An air cylinder presses a steel plate, 95 mm high, against a fixed stop while it is welded to a frame. This is the stop.

- It stands on a 25 mm thick base plate, 98 mm wide at that end, with its middle 12.5 mm in from the end.
- The cylinder pushes square to the stop with 750 N, 47 mm above the base plate.
- Fixing from below: two M6 screws, 64 mm apart across the stop, reach 12 mm into it.
- Two 6 mm dowels, 24 mm apart on the same line, stand 15 mm out of the base plate; the stop must lift off them.
- The face toward the work must be plain.
- Spatter, and the fixture is turned upside down.

Needed: 80 a year.

The push tries to tip the block: 750 N x 47 mm = 35 N m. With a foot 25 mm deep and the screws on its middle, that pulls 35,250 / 12.5 = 2.8 kN, or 1.4 kN a screw, which M6 holds well. The dowels fix the position and back up the screws against the sideways push.

So the block is 25 mm thick, 98 mm wide like the base plate, and 60 mm high, which puts solid metal 13 mm above the line of the push. It is sawn from aluminium flat bar and drilled only from below, so the working face stays whole. The threads are 15 mm deep. The dowel holes are reamed to 6 mm and 17 mm deep, so the dowels never touch bottom.

The model, in build123d:

```python
"""Corner stop."""

from collections import namedtuple
from build123d import *

EDGE_BREAK = 0.3  # only where dressed is True; this block's edges are drawn sharp
BLOCK_T = 25
STOP_DOWELS = 24
CORNER_STOP_SIZE = (BLOCK_T, 98, 60)
PITCH = {3: 0.5, 4: 0.7, 5: 0.8, 6: 1, 8: 1.25, 10: 1.5, 12: 1.75}
CORE = {3: 2.5, 4: 3.3, 5: 4.2, 6: 5, 8: 6.8, 10: 8.5, 12: 10.2}
CLEAR = {3: 3.4, 4: 4.5, 5: 5.5, 6: 6.6, 8: 9, 10: 11, 12: 13.5}
COUNTERBORE = {5: 10, 6: 11, 8: 15, 10: 18, 12: 20}
UP = (0, 0, 1)
LOW, HIGH = (Align.CENTER, Align.CENTER, Align.MIN), (Align.CENTER, Align.CENTER, Align.MAX)
Holes = namedtuple("Holes", "kind size way at depth blind seat lead_in", defaults=(False, 0, 0))


def level(points, z):
    return [(x, y, z) for x, y in points]


def from_below(kind, size, points, thick, blind=0):
    return Holes(kind, size, UP, level(points, 0), blind or thick, bool(blind), (size + 1) * (kind == "sunk"))


def mouths(holes, sunk=None):
    """A place on each hole with z out of it: on the seat, or so far down the hole."""
    way = Vector(holes.way)
    return [Plane(Vector(p) + way * (holes.seat if sunk is None else sunk), z_dir=-way).location for p in holes.at]


def drill(patterns):
    """Cuts these patterns into the piece that is being built."""
    for holes in patterns.values():
        with Locations(*mouths(holes, 0)):
            wide = CLEAR[holes.size] if holes.kind in ("sunk", "countersunk") else holes.size
            Cylinder(wide / 2, holes.depth, align=HIGH, mode=Mode.SUBTRACT)
            if holes.kind == "sunk":
                Cylinder(COUNTERBORE[holes.size] / 2, holes.seat, align=HIGH, mode=Mode.SUBTRACT)
            if holes.kind == "countersunk":
                Cone(wide / 2, 1.12 * holes.size, 1.12 * holes.size - wide / 2, align=HIGH, mode=Mode.SUBTRACT)
            if holes.lead_in:
                Cone(wide / 2, wide / 2 + holes.lead_in, holes.lead_in, align=HIGH, mode=Mode.SUBTRACT)
            if holes.blind and holes.kind in ("tap", "ream"):
                Cylinder(pilot(holes)[0] / 2, pilot(holes)[1], align=HIGH, mode=Mode.SUBTRACT)


def pilot(holes):
    """Diameter and depth of the drilled hole under a tap or a reamer."""
    if holes.kind == "tap":
        return CORE[holes.size], holes.depth + 3 * PITCH[holes.size] * holes.blind
    return round(holes.size - 0.2, 1), holes.depth + 1.5 * holes.blind


def both_sides(points):
    return [(x, side * y) for side in (1, -1) for x, y in points]


def pair(at, spacing):
    return [(at[0], at[1] + side * spacing / 2) for side in (-1, 1)]


CORNER_STOP_SCREWS = both_sides([(0, 32)])
CORNER_STOP_HOLES = {"screws": from_below("tap", 6, CORNER_STOP_SCREWS, 0, blind=15),
                     "dowels": from_below("ream", 6, pair((0, 0), STOP_DOWELS), 0, blind=17)}
size = CORNER_STOP_SIZE
holes = CORNER_STOP_HOLES
middle = 0
dressed = False

with BuildPart() as piece:
    with Locations((middle, 0, 0)):
        Box(*size, align=LOW)
    if dressed:
        chamfer(piece.faces().filter_by(Plane.YZ).edges(), EDGE_BREAK)
    drill(holes)

result = piece.part
```
